- Presses a rubber track belt on to solar glass, and keeps the belt from wandering.
- Datum: the roller's axis and mid-plane.
- Belt: 75 mm wide, running on its tooth tips, with teeth 2.5 mm high. Its central V rib is 13 mm wide at the root, 8.5 mm at the tip and 6.5 mm high, measured from the tooth roots.
- Two bearings, 12 × 28 × 8 mm. Outside them, loose 15 mm sleeves bear on the inner rings.
- Side plates stand 67.5 mm apart. The roller should float 0.5 mm.
- Neighbouring rollers are 115 mm away; a 15 mm pivot pin lies 40.5 mm above the axis.
- Load: up to 200 N, half the machine's weight, on a module's edge.
- Wet, gritty, up to 85 °C.
- 1,200 a year.

Since the belt rides on its teeth, a plain rim will do, with a V groove for the rib. The groove is 4.5 mm deep; the rib reaches 4 mm below the tooth tips, so it guides without carrying load.

The roller is turned from 6061 and anodised against grit. At 50 mm diameter it stays 8 mm clear of the pivot pin. The rim is 64 mm wide. The hub is only 37 mm, which with two sleeves and the float fills the 67.5 mm. Recesses of 44 mm bore leave a 3 mm rim and save weight.

Bearing seats are 27.975 mm. Between 20 and 85 °C aluminium outgrows the steel ring by about 28 × 65 × 0.000013 = 0.024 mm, so at nominal sizes the seat just keeps its grip.

CAD program (FreeCAD, mm):

```python
"""Roller."""

import FreeCAD as App
import Part
from FreeCAD import Vector

SIDES = (-1, 1)  # the roller's two ends, along its axis z
EDGE = 0.5
WHEEL_SEAT = -0.025  # in an aluminium wheel: the tight half of N7, which still grips at 85 C
TOOTH_H = 2.5
GROOVE_W, GROOVE_TIP, GROOVE_H = 14, 9.2, 7  # K13 guide groove
ROLLER_D = 50
ROLLER_W = 64
ROLLER_RECESS, ROLLER_HUB = 44, 37
B6001 = (12, 28, 8, 17.1)
ROLLER_SEAT = (B6001[1] + WHEEL_SEAT, B6001[2])
WHEEL_BORE, WHEEL_EDGE = 25, 1


def revolve(points):
    """Solid of revolution about z from a closed outline of (radius, z)."""
    outline = [Vector(r, 0, z) for r, z in points]
    face = Part.Face(Part.makePolygon(outline + outline[:1]))
    return face.revolve(Vector(0, 0, 0), Vector(0, 0, 1), 360)


def shaft(d, width, edge=EDGE):
    r, z = d / 2, width / 2
    return revolve([(0, -z), (r - edge, -z), (r, -z + edge), (r, z - edge), (r - edge, z), (0, z)])


def bore_line(steps, edge=EDGE):
    """(radius, depth) down a stepped bore of (diameter, depth), with a lead-in at its mouth."""
    points, depth = [(steps[0][0] / 2 + edge, 0)], edge
    for d, end in steps:
        points += [(d / 2, depth), (d / 2, end)]
        depth = end
    return points


def bore(mouth, way, *steps, edge=EDGE):
    line = bore_line(steps, edge)
    return revolve([(r, mouth + way * depth) for r, depth in [(0, 0), *line, (0, line[-1][1])]])


def guide_groove(floor):
    """The V groove for the belt's rib, from its floor radius outward."""
    return revolve([(floor, -GROOVE_TIP / 2), (floor + GROOVE_H, -GROOVE_W / 2), (floor + GROOVE_H + 1, -GROOVE_W / 2),
                    (floor + GROOVE_H + 1, GROOVE_W / 2), (floor + GROOVE_H, GROOVE_W / 2), (floor, GROOVE_TIP / 2)])


d = ROLLER_D
width = ROLLER_W
groove_floor = ROLLER_D / 2 + TOOTH_H - GROOVE_H
recess = ROLLER_RECESS
hub = ROLLER_HUB
bearing_seat = ROLLER_SEAT

part = shaft(d, width, edge=WHEEL_EDGE)
part = part.cut(guide_groove(groove_floor))
for s in SIDES:
    part = part.cut(bore(s * width / 2, -s, (recess, (width - hub) / 2)))
    part = part.cut(bore(s * hub / 2, -s, bearing_seat, (WHEEL_BORE, hub / 2)))

result = part
Part.show(result)
```
